An 8 g walking toy stands on one foot at every step, and its foot must keep it from falling sideways. Each foot has two of these pieces, set across a flat leg; that makes 800,000 a year.

Heights count from the desk, distances from the leg's middle plane. The leg is 0.8 mm thick. It has a slot open at the bottom that ends 3.8 mm up, and its upper edge there is 7.8 mm up. The toy's weight acts 8.2 mm inward from the leg. While one foot stands, the other passes 3.0 mm higher and carries pieces of the same kind. Its upright parts begin 13.8 mm inward and must not be touched; play and bending take up to 0.9 mm of that. Outward, stay within 16 mm.

The buyer pushes the pieces on by hand, without glue.

To stand on one foot, the sole must reach inward past the weight at 8.2 mm. I let a prong run to 12.1 mm, 3.9 mm beyond it. It stops 1.7 mm short of the other foot's upright parts, of which play may take 0.9 mm.

The prong is only 1.3 mm high, so the other foot, 3.0 mm up, passes with 1.7 mm to spare. If one bar carries the whole 0.078 N, the prong's root sees 0.078 x 5.6 = 0.44 N mm, or about 2 MPa. Polypropylene sheet of 0.8 mm bears that many times over, and it can be die-cut.

Outward a fin reaches 10.5 mm and stands up to 7.7 mm high. A short post on the inner side gives the joint its second cheek. Between them a slot runs down from the top to 3.8 mm, where it meets the leg's own slot. It narrows to 0.7 mm near its mouth and bites the leg, so no glue is needed.

The model, in OpenSCAD:

```openscad
// Foot bar.

$fn = 96;

SHEET = 0.8;
GRIP = 0.7;  // fixed slots narrow to a throat that bites the sheet
LEAD_IN = 0.3;
FOOT_LAP = 3.8;
FIN_OUT = 10.5;
FIN_TOP_OUT = 10.1;
FIN_LOW = 6.5;
FIN_HIGH = 7.7;
POST_HIGH = 7.0;
POST_TOP_IN = -1.7;
POST_IN = -2.6;
PRONG_HIGH = 1.3;
PRONG_IN = -12.1;
PRONG_TIP = 0.8;

// Direction from a to b.
function bearing(a, b) = atan2(b[1] - a[1], b[0] - a[0]);

// A symmetric outline from its half.
function whole(half) = concat(
    half,
    [for (i = [len(half) - 1 : -1 : 0]) [-half[i][0], half[i][1]]]
);

function xy(p) = [p[0], p[1]];
function unit(v) = v / norm(v);

// Points of the arc that rounds corner p, between its neighbours a and b.
function arc(a, p, b, radius) =
    let (
        u = unit(a - p),
        v = unit(b - p),
        half = acos(u * v) / 2,
        centre = p + unit(u + v) * radius / sin(half),
        reach = radius / tan(half),
        start = bearing(centre, p + u * reach),
        end = bearing(centre, p + v * reach),
        sweep = (end - start + 540) % 360 - 180,
        steps = ceil($fn * abs(sweep) / 360)
    )
    [for (i = [0 : steps])
        let (angle = start + sweep * i / steps)
        centre + radius * [cos(angle), sin(angle)]];

// A face from corners, each with its radius.
module rounded(corners) {
    n = len(corners);
    polygon([
        for (i = [0 : n - 1])
            let (c = corners[i])
            each len(c) == 3
                ? arc(xy(corners[(i + n - 1) % n]), xy(c), xy(corners[(i + 1) % n]), c[2])
                : [c]
    ]);
}

// A slot from an edge to its root, with a flared mouth.
module slit(mouth, root, throat = GRIP) {
    deep = norm(root - mouth);
    half = throat / 2;
    translate(mouth)
        rotate(bearing(mouth, root) - 90)
            polygon(whole([
                [half + LEAD_IN, -1],
                [half + LEAD_IN, 0],
                [half, 2 * LEAD_IN],
                [max(throat, SHEET) / 2, deep]
            ]));
}

module bar() {
    linear_extrude(height = SHEET, center = true)
        difference() {
            rounded([
                [PRONG_IN, 0, 0.2],
                [FIN_OUT, 0, 0.2],
                [FIN_TOP_OUT, FIN_LOW, 0.4],
                [0, FIN_HIGH],
                [0, POST_HIGH],
                [POST_TOP_IN, POST_HIGH, 0.5],
                [POST_IN, PRONG_HIGH, 0.4],
                [PRONG_IN + PRONG_TIP, PRONG_HIGH, 0.6]
            ]);
            slit([0, FIN_HIGH], [0, FOOT_LAP]);
        }
}

bar();
```
